A stair-climbing wheelchair drives each of its two tracks by an 08B-1 roller chain, 16.4 mm wide over its pins, and this free-running part presses on the back of the slack run to take up wear. It turns on a fixed stainless sleeve 14.85 mm in diameter, with 18.4 mm between a shoulder and a washer that are both 24 mm across, and it must stay within 32 mm diameter because the raised track passes close by. The chain runs at 0.34 m/s in dry, dusty air and normally presses lightly, but if the drive's peak torque reverses the load reaches 2,000 N; two are needed a year.

The load is light nearly all the time and the chain's steel plates run straight on the surface, so I want a material that is quiet, kind to the chain and able to run dry on steel. Acetal does that and turns easily from bar, with no separate bearing.

- **Bore 15:** 0.15 of play on the sleeve, so that it stays free with some dust inside.
- **Length 18:** 0.4 of end play, and still wider than the chain's 16.4, so the pins stay over the roller.
- **Outside 30:** the chain runs 3 mm clear of the 24 mm shoulder and washer, and the roller keeps 1 mm a side inside its room.

At the 2,000 N peak the bore carries 2,000 / (15 x 18) = 7.4 N/mm², which acetal bears for short spells. The tread is plain, because the sprockets already guide the chain. Small chamfers ease it on to the sleeve.

The part in build123d (millimetres):

```python
"""Jockey roller."""

from math import acos, sin, tan
from build123d import *

CHAMFER = 0.5
JOCKEY_ROLLER = ([(30, 18)], [(15, 18)])


def outline(points):
    """The face through (x, y) or (x, y, corner radius)."""
    corners = []
    for k, p in enumerate(points):
        here, before, after = (Vector(q[:2]) for q in (p, points[k - 1], points[(k + 1) % len(points)]))
        if len(p) == 2:
            corners.append((here,))
            continue
        a, b = (before - here).normalized(), (after - here).normalized()
        half = acos(a.dot(b)) / 2
        corners.append((here + a * (p[2] / tan(half)), here + (a + b).normalized() * (p[2] / sin(half) - p[2]), here + b * (p[2] / tan(half))))
    edges = []
    for corner, following in zip(corners, corners[1:] + corners[:1]):
        edges += [Edge.make_three_point_arc(*corner)] if len(corner) == 3 else []
        edges += [Edge.make_line(corner[-1], following[0])] if (corner[-1] - following[0]).length > 1e-6 else []
    face = Face(Wire(edges))
    return face if face.normal_at().Z > 0 else -face


def stepped(steps, way):
    """(radius, z) along a turned outside (way 1) or bore (way -1), with a lead-in chamfer on each end and shoulder."""
    points, z = [], 0
    rim = [-way * 1e3, *(d for d, _ in steps), -way * 1e3]
    groove = [False, *(way * (rim[k] - rim[k + 1]) > 0 < way * (rim[k + 2] - rim[k + 1]) for k in range(len(steps))), False]
    for k, (d, length) in enumerate(steps):
        r, first, last = d / 2, (way * (d - rim[k]) > 4 * CHAMFER and not groove[k]), (way * (d - rim[k + 2]) > 4 * CHAMFER and not groove[k + 2])
        size = min(CHAMFER, length / 4)
        points += [(r - way * size, z), (r, z + size)] if first else [(r, z)]
        z += length
        points += [(r, z - size), (r - way * size, z)] if last else [(r, z)]
    return points


def length_of(steps):
    return sum(length for _, length in steps)


def half_section(steps, bores=()):
    """The face that a turned piece is revolved from."""
    inside = stepped(bores, -1) if bores else [(0, 0), (0, length_of(steps))]
    return Plane.XZ * outline(stepped(steps, 1) + inside[::-1])


def turned(steps, bores=()):
    with BuildPart() as piece:
        revolve(half_section(steps, bores), Axis.Z)
    return piece.part


result = turned(*JOCKEY_ROLLER)
```
